In a grating monochromator, the opening through which the light passes sets how narrow a band of wavelengths gets through. Datum: the beam's axis on the inner face of the wall (mm).

- The wall has an 8 mm bore on the axis and M3 threads 14 above and 14 below it.
- The wall is flat to 6.5 on one side of the axis, and further on the other. The floor is 19 below.
- The grating stands 100 away, has 1200 lines a mm and spreads the light sideways.
- The opening may pass a band of at most 10 nm, with as much light as that allows.
- It must be possible to shift the opening slightly sideways when the optics are aligned.
- No load; the air stays below 45 °C.
- 300 a year.

The grating's lines are 1/1200 mm, or 833 nm, apart. Over 100 mm that spreads the light by at most 8.3 nm for each millimetre, so an opening 1.1 mm wide passes 9.2 nm and keeps within the 10 nm. Its height doesn't affect the band in the same way, so it is 6 mm, most of the 8 mm bore.

An opening 1 mm wide would pass only 8.3 nm, and 9% less light. A width of 1.2 mm would reach 10 nm and leave the laser no tolerance, while 1.1 mm still keeps to 10 nm if the laser cuts it 0.1 mm too wide.

The piece is a flat 0.5 mm foil of stainless steel. Foil this thin gives the opening a short edge that reflects little, yet stays flat between its screws. At 12 x 36 mm it covers the bore, lies on the flat part of the wall and ends 1 mm above the floor.

The 3.4 mm holes leave an M3 screw 0.2 mm each way for alignment. A laser cuts outline, holes and opening in one setting, so they agree with each other.

The model, in OpenSCAD:

```openscad
// Slit.

$fn = 96;

eps = 0.01;
SLIT_SCREWS = [-14, 14];

linear_extrude(0.5)
    difference() {
        offset(r = 1) square([12 - 2 * 1, 36 - 2 * 1], center = true);
        square([1.1, 6], center = true);
        for (v = SLIT_SCREWS)
            translate([0, v]) circle(d = 3.4);
    }
```
